- Upright axle on which a robotic hand's thumb swings through 97°.
- Heights from the underside of the frame's lower lug: that lug ends at 2.5 mm, and the upper lug starts at 26.2. Both are nylon, reamed in line to 3.52 mm.
- An M2 locknut is held in the upper lug, with its seat at 29.25. An M2 × 35 cap screw, head 3.8 across, comes from below.
- The thumb's aluminium bracket has two 1.5 mm arms with 3.6 mm holes, at 2.85 and 25.85 over their outer faces. It must stay free to turn when the screw is tight.
- Side load at the upper arm about 43 N: 200 g held 94 mm out, the thumb's own weight, and the swing drive at stall.
- The thumb's cable is tied to the axle between the arms.
- 200 a year; assembled by sliding in from below.

Tightening the screw must not pinch the bracket or squeeze the nylon lugs. A brass tube over its whole length takes the clamping force alone.

It is 29.5 mm long. The top meets the locknut at 29.25 mm, and the foot stands 0.25 mm below the lower lug. That matters because the 3.8 mm screw head is wider than the post and would otherwise bear on nylon.

The diameter is 3.5 mm: 0.02 mm of play in the lugs, 0.1 in the bracket. The top sits 3 mm deep in the upper lug. Between the lead-in and the nut's slot 2.5 mm bear, which see 43 / (3.5 × 2.5) = 5 MPa.

Drawn brass bar is faced to length and needs no turning on its outside. The 2.2 mm bore is over 13 diameters long, so it is drilled half way from each end. Small chamfers help the post through the lugs.

The model, in CadQuery:

```python
"""Swing post, upright. Its foot is at z = 0, which is 0.25 mm below the underside of the frame's lower lug."""

import cadquery as cq

SLEEVE_CHAMFER = 0.15
SWING_POST = 3.5
POST_LENGTH = 29.5
POST_BORE = 2.2

result = (
    cq.Workplane("XY")
    .circle(SWING_POST / 2)
    .extrude(POST_LENGTH)
    .edges("%CIRCLE")
    .chamfer(SLEEVE_CHAMFER)
    .cut(cq.Workplane("XY").circle(POST_BORE / 2).extrude(POST_LENGTH))
)
```
